- Shuts the blind bore in a plastic block where a rod resistor at up to 98 kV has been slid in, and keeps the resistor from backing out.
- Bore: 5.0 mm, straight. The resistor's metal end cap, 4 mm across, is the datum; the mouth is 18.7 mm behind it on the axis.
- The mouth breaks out at 18 degrees to square, through a rounded surface that slides into a close pocket. Nothing may stand out of it.
- Push from the resistor: about 1 N, from side contacts.
- The space round the resistor is greased and should stay free of air. The side contacts' ways open into it, one of them beside the cap, and are still empty when the plug goes in.
- Never opened in service; 120 a year.

Since the bore is never opened again, a press fit is enough and saves a thread, which would leave air in its roots next to a live cap. The plug is solid acetal, like any good filler here an insulator, and 5.05 mm across. That is 0.05 mm or 1 % of squeeze, far more than 1 N of push needs.

It should fill as much of the bore as possible but stay under the slanted mouth. A square end on a 5 mm plug leans 0.8 mm forward at one edge relative to the mouth's surface. At 17.5 mm long it ends 1.2 mm below the mouth on the axis, so that edge stays inside too. Its inner end rests on the resistor's cap and holds it. The bore must be filled with grease before the plug is pressed in, or the plug drives air against the live cap; the surplus grease leaves through the contacts' ways.

The leading end has a 0.5 mm chamfer to start it straight, the other 0.3 mm. It is turned half from each end.

The model, in CadQuery:

```python
"""Link plug."""

import cadquery as cq

LINK_PLUG_D = 5
LINK_PLUG_L = 17.5
EDGE = 0.3
FIT = 0.05  # added to the bore's size, for the press fit

plug = (
    cq.Workplane("XY")
    .circle((LINK_PLUG_D + FIT) / 2)
    .extrude(LINK_PLUG_L)
    .faces("<Z")
    .edges()
    .chamfer(0.5)
    .faces(">Z")
    .edges()
    .chamfer(EDGE)
)

result = plug
```
